- Holds a balance weight out behind a turning dish antenna. Two of these and one lower stay share the load.
- Datum: the top of the dish's hub, on its axis; x is horizontal and z up.
- Lower end: on a level plate, at x = −559, z = −196 mm, with one stay 22 mm to each side of the middle.
- Upper end: on the underside of a plate, at x = −329.9, z = 170.5 mm. That plate is tilted 47 degrees and rises away from the axis.
- Both plates are aluminium and are welded to the stay.
- Load: 0.75 kg in all, at up to 7 g.
- Every gram here adds to the turning mass.
- Two a year.

At 7 g the weight pulls with 0.75 × 9.81 × 7 = 52 N. The stays lean, which can double the force in them, but even then a thin tube is ample, so I choose a small stock size that can still be welded: 14 × 1.5 mm in 6061. It weighs about 70 g.

The two end points are 229 mm apart across and 366 mm in height, which gives a length of 432 mm and a lean of 32 degrees. Over that length the tube buckles only at about π² × 70,000 × 1,167 / 432² = 4.3 kN.

Both ends are cut on the saw to lie flat on their plates: 32 degrees from square below, and 15 degrees above, the difference between the plate's tilt and the tube's lean. Flat ends give a close weld all round and need no brackets.

Without a vent, those welds would seal the tube, since neither plate has a hole under it. Hot air would then blow through the last of the weld, and the rest would stay trapped in flight. So a 3 mm vent hole goes through one wall, 30 mm from the lower end, on the side that faces down in place. It is drilled before the stay is welded.

CAD program (build123d, mm):

```python
"""Upper stay, drawn upright: the origin is the middle of its lower end, not the hub, and z runs up the tube. In place it leans 32 degrees toward +x."""

import math
from build123d import *

RIB_T = 2
RIB_BACK = [(-170, RIB_T), (-350, 195), (-545, 477)]
STAY_D = 14
STAY_WALL = 1.5
CLEAT_PLACES = (0.88, 0.14)
WEIGHT_X = -555
WEIGHT_TOP = -200
TRAY_T = 4
VENT_D, VENT_Z = 3, 30  # lets air out of the tube, which is welded shut at both ends


def tube(d, wall, length, start=0, end=0):
    """Round tube along z, or bar if it has no wall; start and end are the mitres of its cuts."""
    with BuildPart() as part:
        with BuildSketch(Plane.XY.offset(-d)):
            Circle(d / 2)
            if wall:
                Circle(d / 2 - wall, mode=Mode.SUBTRACT)
        extrude(amount=length + 2 * d)
        for z, mitre, keep in ((0, start, Keep.TOP), (length, end, Keep.BOTTOM)):
            split(bisect_by=Plane((0, 0, z), z_dir=(-math.tan(math.radians(mitre)), 0, 1)), keep=keep)
    return part.part


BACK_SLOPE = math.degrees(math.atan2(RIB_BACK[1][1] - RIB_BACK[0][1], RIB_BACK[0][0] - RIB_BACK[1][0]))
CLEATS = [Pos(RIB_BACK[0][0] + s * (RIB_BACK[1][0] - RIB_BACK[0][0]), 0, RIB_BACK[0][1] + s * (RIB_BACK[1][1] - RIB_BACK[0][1])) * Rot(0, BACK_SLOPE, 0) * Pos(0, 0, -RIB_T) for s in CLEAT_PLACES]


def stay(k):
    """Foot, lean from upright and length of the upper (0) or lower (1) stay."""
    foot = Vector(WEIGHT_X + 28 * k - 4, 0, WEIGHT_TOP + TRAY_T)
    way = CLEATS[k].position - foot
    return foot, math.degrees(math.atan2(way.X, way.Z)), way.length


k = 0

_, lean, length = stay(k)

with BuildPart() as vented:
    add(tube(STAY_D, STAY_WALL, length, lean, lean - BACK_SLOPE))
    with Locations((STAY_D / 2, 0, VENT_Z)):  # through the +x wall only, which faces down in place
        Cylinder(VENT_D / 2, STAY_D, rotation=(0, 90, 0), mode=Mode.SUBTRACT)

result = vented.part
```
